Two driven wheels on parallel axes 73 mm apart throw table tennis balls of 40 mm, 40.6 at most, and this is the gripping surface of each. It fits a nylon hub 16 mm wide, which has a central rim 26 mm across and 10.8 mm wide, and a seat 21 mm across on either side of it. The motor turns at up to 8,000 rpm but gives only 8 mN·m, and must still draw in a ball that waits at the nip. The surface should reach at least 13 m/s. Dry indoor use; 60,000 a year.

With so little torque the surface must yield easily, yet grip. I mould natural rubber of 40 Shore A as a hollow tyre, not a solid band.

At 35 mm across it runs at π × 0.035 × 8,000 / 60 = 14.7 m/s and leaves a 38 mm gap, so the largest ball presses each tread in by 1.3 mm. The crown is 2.6 mm thick and has 1.9 mm of air between it and the hub's rim, so it bends without bottoming.

The two beads fill the seats beside the rim, which locates the tyre sideways. Their bore is 20.4 mm, so they are stretched 0.6 mm on to the hub; adhesive round both keeps them there at speed.

Compression moulding suits the soft compound, which strips off the core that forms the hollow. The parting line lies at one shoulder, clear of the running face.

The model, in OpenSCAD:

```openscad
/* Tread.

At rest it gives to a 40.5 mm ball with 3.6 N, so 0.005 N m draws in a ball that waits at the nip; at speed its crown swells 0.8 mm and grips harder. */

$fn = 96;

ROOT_R = 0.5;  // in the hollow's outer corners and on the two shoulders
WHEEL_D = 35;
WHEEL_W = 16;
TREAD_T = 2.6;
TREAD_STRETCH = 0.6;
HUB_SEAT_D = 21;

eps = 0.01;

module rounded_rectangle(size) {
    offset(r = ROOT_R) offset(delta = -ROOT_R) square(size, center = true);
}

module section() {
    seat_r = (HUB_SEAT_D - TREAD_STRETCH) / 2;
    difference() {
        rounded_rectangle([WHEEL_D, WHEEL_W]);
        rounded_rectangle([WHEEL_D - 2 * TREAD_T, WHEEL_W - 2 * TREAD_T]);
        // everything inside the seat, across the axis
        translate([-WHEEL_D / 2 - eps, -WHEEL_W / 2 - eps])
            square([WHEEL_D / 2 + eps + seat_r, WHEEL_W + 2 * eps]);
    }
}

module tread() {
    rotate_extrude() section();
}

tread();
```
